A small drone stands on four feet, and each must also glow so that the pilot sees the craft at dusk. With the light off, the foot should look dark. Datum: foot's axis, ground at z 0; mm.

- Housing: floor 1.0 thick, underside z 7.3, with a hole 11 across. The flat round it reaches to radius 7.2.
- Light board: 13 across, 0.8 thick, with a 1.9 centre hole, lies on the floor at z 8.3. Its LED shines down from beside the hole.
- A 1.7 x 5 screw comes down through the board and holds board and foot together.
- Load: 15 N upward at the tip in a hard landing.
- Use on grass and paving, 0 to 40 °C.
- 400,000 a year.

Light and impact pass through the same piece, which points to polycarbonate: clear, tough, and easily tinted to a smoked shade. It is injection moulded.

The outside is a cone from a rounded tip to a shoulder 7.2 mm in radius. The shoulder bears on the housing over about 68 mm², so 15 N presses there with only 0.2 MPa, and the screw is not loaded by the landing. A 10.9 mm spigot centres the foot in its hole and stops 0.2 mm below the board, so the board rests on the floor and not on the spigot.

Inside, a ring-shaped hollow leaves a wall of about 1.2 mm for the light to pass through and makes room for the LED.

The centre post takes the screw. Its pilot is 1.45 mm, wide for a 1.7 mm screw, because polycarbonate cracks under lasting hoop stress. The pilot ends 1.5 mm below the screw's tip. The post ends at z 8.2, 0.1 mm below the board, so that the screw clamps the floor between board and shoulder. With its top level with the floor's, at z 8.3, the board could meet the post before it grips the floor: a post 0.05 mm too long would leave the foot loose by as much.

The part in CadQuery (millimetres):

```python
"""Foot lens."""

import math
import cadquery as cq

WALL, THIN = 1.1, 1.0  # the spigot's wall; the housing's floor
LONG_DRAFT = 0.6
GAP = 0.1  # taper of the hollow's side walls
BOSS_D = 3.4
CUP_Z = 7.3
CUP_HOLE_D = 11
FOOT_R, FOOT_Z, FOOT_TIP_R = 7.2, 6, 1.4
LIGHT_PILOT_D = 1.45


def lean(height, draft):
    return abs(height) * math.tan(math.radians(draft))


def pilot(floor, mouth, d, lead=0.15):
    """A cored hole for a tapping screw."""
    widening = lean(mouth - floor, LONG_DRAFT)
    floor_r = (d - widening * 1.5) / 2
    r = floor_r + widening
    return (
        cq.Workplane("XZ")
        .polyline([(0, floor), (floor_r, floor), (r, mouth - lead), (r + lead, mouth), (0, mouth)])
        .close()
        .revolve(360, (0, 0), (0, 1))
    )


def make_foot_lens():
    """The drone's foot, lit from inside."""
    seat, spigot, room = CUP_Z + THIN, CUP_HOLE_D / 2 - 0.05, CUP_HOLE_D / 2 - 0.05 - WALL
    post = seat - 0.1  # short of the board, so that the screw clamps the housing's floor
    body = (
        cq.Workplane("XZ")
        .moveTo(0, 0)
        .threePointArc((FOOT_TIP_R / 2, 0.12), (FOOT_TIP_R, 0.55))
        .lineTo(FOOT_R - 0.3, FOOT_Z)
        .lineTo(FOOT_R, CUP_Z)
        .lineTo(spigot, CUP_Z)
        .lineTo(spigot, seat - 0.4)
        .lineTo(spigot - 0.2, seat - 0.2)
        .lineTo(room, seat - 0.2)
        .lineTo(room - GAP, FOOT_Z - 1)
        .lineTo(2.8, 3.6)
        .lineTo(BOSS_D / 2 + GAP, 3.6)
        .lineTo(BOSS_D / 2, post)
        .lineTo(0, post)
        .close()
        .revolve(360, (0, 0), (0, 1))
    )
    return body.cut(pilot(2.6, post, LIGHT_PILOT_D))


result = make_foot_lens()
```
